We need a cover for the lidar's support and the lid's hinge on a delivery robot. It carries no load but its own weight, wind and hands. Datum: the floor under the middle axle, x forward, y left, z up.

The support is two upright plates with outer faces at y = ±46 and M4 nuts at x = 288 and 302, z = 676. Higher up, M4 screw heads stand 2.2 mm out of these faces at x = 276.5 and 314, and the cover must pass them on its way down. The hinge axis runs across at x = 235, z = 642. Round it lie a motor and its bracket, 60 mm across, out to y = ±106, and then 22 mm hubs. The lid's own turning end covers, 38 mm in radius, start at y = ±130. The lid's front edge lies behind the hinge at x = 198, z = 618, and swings up round the axis. The hood below falls at 18°, on a line through z = 592 at x = 296. It has a cut-out for the cover, open to the rear: 121 mm wide with a round front end at x = 369.5, and 260 mm wide behind x = 279.

A separate cap will close the top and should hide the screws. The cover goes on from above after the lid is hung, and the hood must later slide out forwards beneath it. Rain and sun; 100 a year.

A tower that merges with a cross barrel, with pads and a lip inside, would need a complicated mould. At 100 a year I sinter it in PA12 and paint it white.

The tower is a round-ended tube, 144 × 118, with a 5.4 mm wall. Pads inside it reach in to the plates at y = ±46 and take four M4 screws. These sit above the seam, so the cap hides them. A 2 mm lip along the front of the seam locates the cap.

The barrel has the end covers' 38 mm radius and a 3 mm wall, which leaves 5 mm round the bracket. It ends 1.5 mm short of the turning covers. Slots 26 mm wide, open at the bottom, let it drop over the 22 mm hubs. Its front wall stops at z = 601, above the hood, so the hood can slide out. A 6 mm blend joins barrel and tower.

The model, in build123d:

```python
"""Pedestal."""

import math
from functools import cache
from build123d import *

Z_SEAM = 545.5
Z_TOP = 622
X_HOOD, HOOD_SLOPE, HOOD_R = 205, 18, 330
SKIN = 3
GAP = 3
Z_LID = Z_SEAM + GAP / 2
SHEET = 3.04
HINGE_X = 235
HINGE_Z = 642
BARREL_R = 38
BARREL_HALF = 128.5
BARREL_BLEND = 6
TOWER_Y = 43
HUB_BOSS_D = 22
PEDESTAL_X, PEDESTAL_L, PEDESTAL_W, PEDESTAL_R, HEAD_TOP = 296, 144, 118, 22, 26
HEAD_SEAM = [(220, 691), (262, 677), (318, 655), (345, 622), (372, 580)]
LIDAR_X = 309
LIDAR_Z = 708
LIDAR_TILT = 8
BARREL_FOOT = (279, 601)
CLEAR = {3: 3.4, 4: 4.5, 5: 5.5, 6: 6.6, 8: 9}
X = Vector(1, 0, 0)
Y = Vector(0, 1, 0)
BOTH = (-1, 1)
ORIGIN = Location()
CUT, KEEP = Mode.SUBTRACT, Mode.INTERSECT


def sin(degrees):
    return math.sin(math.radians(degrees))


def cos(degrees):
    return math.cos(math.radians(degrees))


def tan(degrees):
    return math.tan(math.radians(degrees))


def facing(point, normal, along=None):
    """A place whose z axis is the normal."""
    return Plane(point, x_dir=along, z_dir=normal).location


def raised(places, height):
    return [at * Pos(0, 0, height) for at in places]


LIDAR = Pos(LIDAR_X, 0, LIDAR_Z) * Rot(0, LIDAR_TILT, 0)
PEDESTAL_SCREWS = {side: [facing((x, side * 52, 676), side * Y) for x in (288, 302)] for side in BOTH}


def slab(xs, ys, zs, mode=Mode.ADD):
    with Locations(tuple(sum(span) / 2 for span in (xs, ys, zs))):
        Box(*(abs(b - a) for a, b in (xs, ys, zs)), mode=mode)


def rod(d, z0, z1, places=(ORIGIN,), mode=Mode.ADD):
    if places:
        with Locations(*raised(places, (z0 + z1) / 2)):
            Cylinder(d / 2, abs(z1 - z0), mode=mode)


def holes(places, d, depth):
    """Plain holes that go in from the places' faces."""
    rod(d, -depth, 0, places, CUT)


def outline(points, frame=Plane.XY):
    """A polygon; a third number rounds that corner."""
    with BuildSketch() as sketch:
        Polygon(*(p[:2] for p in points), align=None)
        for x, y, *radius in points:
            if radius:
                fillet(sketch.vertices().sort_by_distance((x, y, 0))[0], radius[0])
    return frame * sketch.sketch


def rounded(length, width, radius, at=ORIGIN):
    with BuildSketch() as sketch:
        if 2 * radius < min(length, width):
            RectangleRounded(length, width, radius)
        else:
            SlotOverall(max(length, width), min(length, width), rotation=0 if length > width else 90)
    return at * sketch.sketch


def pad(length, width, radius, z0, z1, places=(ORIGIN,), mode=Mode.ADD):
    """A rounded rectangle or slot between two heights."""
    for at in raised(places, min(z0, z1)):
        extrude(rounded(length, width, radius, at), abs(z1 - z0), dir=Plane(at).z_dir, mode=mode)


def across(points, ys, mode=Mode.ADD):
    """An outline in x and z, extruded between two values of y."""
    extrude(outline(points, Plane.XZ.offset(-min(ys))), abs(ys[1] - ys[0]), dir=Y, mode=mode)


def roof(inset=0):
    """The body's top line from the side: flat over the cargo, falling over the nose."""
    knee = X_HOOD - inset * tan(HOOD_SLOPE / 2)
    return [(-500, 0), (500, 0), (500, Z_TOP - inset - (500 - knee) * tan(HOOD_SLOPE)), (knee, Z_TOP - inset, HOOD_R - inset), (-500, Z_TOP - inset)]


def arch(radius, rear, front):
    """The hinge barrel from the side: round over the axis, with flanks that lean out by these angles."""
    touch = lambda way, lean: Vector(HINGE_X + way * radius * cos(lean), HINGE_Z + radius * sin(lean))
    foot = lambda way, lean: touch(way, lean) + Vector(way * sin(lean), -cos(lean)) * 70
    with BuildSketch(Plane.XZ) as sketch:
        with BuildLine():
            ThreePointArc(touch(1, front), (HINGE_X, HINGE_Z + radius), touch(-1, rear))
            Polyline(touch(-1, rear), foot(-1, rear), foot(1, front), touch(1, front))
        make_face()
    return sketch.sketch


@cache
def pedestal(inset=0):
    with BuildPart() as part:
        pad(PEDESTAL_L - 2 * inset, PEDESTAL_W - 2 * inset, PEDESTAL_W / 2, 0, 220, [Pos(PEDESTAL_X, 0, Z_LID)])
        split(bisect_by=Plane(LIDAR * Pos(0, 0, HEAD_TOP - inset)), keep=Keep.BOTTOM)
        fillet(part.faces().sort_by(Axis.Z)[-1].edges(), PEDESTAL_R - inset)
    return part.part


def barrel():
    """The hinge barrel, blended into the pedestal."""
    foot = BARREL_FOOT[1] - 20
    with BuildPart() as part:
        add(pedestal())
        extrude(arch(BARREL_R, 0, 12), BARREL_HALF, both=True)
        slab((0, 500), (-200, 200), (0, foot), CUT)
        meeting = part.edges().filter_by_position(Axis.Z, foot + 1, HINGE_Z + BARREL_R).filter_by_position(Axis.Y, -PEDESTAL_W, PEDESTAL_W)
        fillet(meeting.filter_by(GeomType.LINE, reverse=True), BARREL_BLEND)
    return part.part


def under_seam(lift):
    """All that lies under the sweeping seam between pedestal and head."""
    with BuildPart() as part:
        with BuildSketch(Plane.XZ):
            with BuildLine():
                seam = Spline(*((x + lift * 0.6, z + lift * 0.8) for x, z in HEAD_SEAM))
                Polyline(seam @ 1, (400, 540), (150, 540), (150, 700), seam @ 0)
            make_face()
        extrude(amount=200, both=True)
    return part.part


with BuildPart() as lip:
    add(pedestal(SKIN + 0.4))
    add(under_seam(6), mode=KEEP)
    add(under_seam(-8), mode=CUT)
    slab((0, 280), (-100, 100), (0, 800), CUT)
with BuildPart() as part:
    add([pedestal(), barrel()])
    add(under_seam(-0.5), mode=KEEP)
    add(pedestal(SKIN + 2.4), mode=CUT)
    add(lip.part - pedestal(SKIN + 2.4))
    for side in BOTH:
        slab((281.5, 309), (side * (TOWER_Y + SHEET), side * (PEDESTAL_W / 2 - SKIN - 1.6)), (640, 685))
        holes(PEDESTAL_SCREWS[side], CLEAR[4], 8)
        rod(9, 0, 4, PEDESTAL_SCREWS[side], CUT)
    extrude(arch(BARREL_R - SKIN, 0, 12), BARREL_HALF - 2, both=True, mode=CUT)
    pad(HUB_BOSS_D + 4, HUB_BOSS_D + 104, 100, -BARREL_HALF, BARREL_HALF, [facing((HINGE_X, 0, HINGE_Z - 50), Y, X)], CUT)  # it drops over the hubs
    across(roof(-0.5), (-200, 200), CUT)
    slab((0, HINGE_X), (-200, 200), (0, Z_TOP + 1), CUT)
    slab((0, BARREL_FOOT[0] + BARREL_BLEND + 2), (-200, 200), (0, BARREL_FOOT[1]), CUT)

result = part.part
```
